On a precision ball screw, a lock nut clamps the inner rings of two bearings against a collar on the shaft. One ring-shaped piece goes between collar and bearings, another between bearings and lock nut. Both are the same part, so we need 400 a year.

The seat on the shaft is 15 mm in diameter. Each piece fills exactly 7 mm along it. The collar is 19.5 mm in diameter, the bearings' inner rings 20.4 mm and the lock nut 25 mm. Outside, the piece turns at 3,000 rpm inside a fixed 20 mm bore, which it should nearly close against chips without touching. It passes on the lock nut's clamping force and the thrust, 720 N in work and 2.2 kN in hard braking. Any tilt of its end faces bends the shaft and shows up as run-out. The surroundings are clean and dry, with a little grease.

Run-out decides here, so the end faces matter most. I turn the ring from C45 and grind both ends parallel at 7 mm. An oil film is enough protection indoors.

The outside is 19.5 mm. That leaves a gap of 0.25 mm in the fixed bore, narrow enough to hold chips back, and keeps the ring within the bearing's inner ring, so it can't rub on the seals.

The bore is 15.03 mm. It slides over the shaft by hand and leaves the squareness to the ground faces. All edges get a 0.3 mm chamfer, so no burr can lift a face. The contact that remains is about 89 mm², and 2.2 kN puts only 25 MPa on it, which leaves plenty for the lock nut.

The part in CadQuery (millimetres):

```python
"""Bearing spacer."""

import cadquery as cq

FIXED_BORE = 15
SPACER_D, SPACER_L, SPACER_PLAY, SPACER_CHAMFER = 19.5, 7, 0.03, 0.3

result = (
    cq.Workplane("XY")
    .circle(SPACER_D / 2)
    .circle((FIXED_BORE + SPACER_PLAY) / 2)
    .extrude(SPACER_L)
    .edges("%CIRCLE")
    .chamfer(SPACER_CHAMFER)
)
```
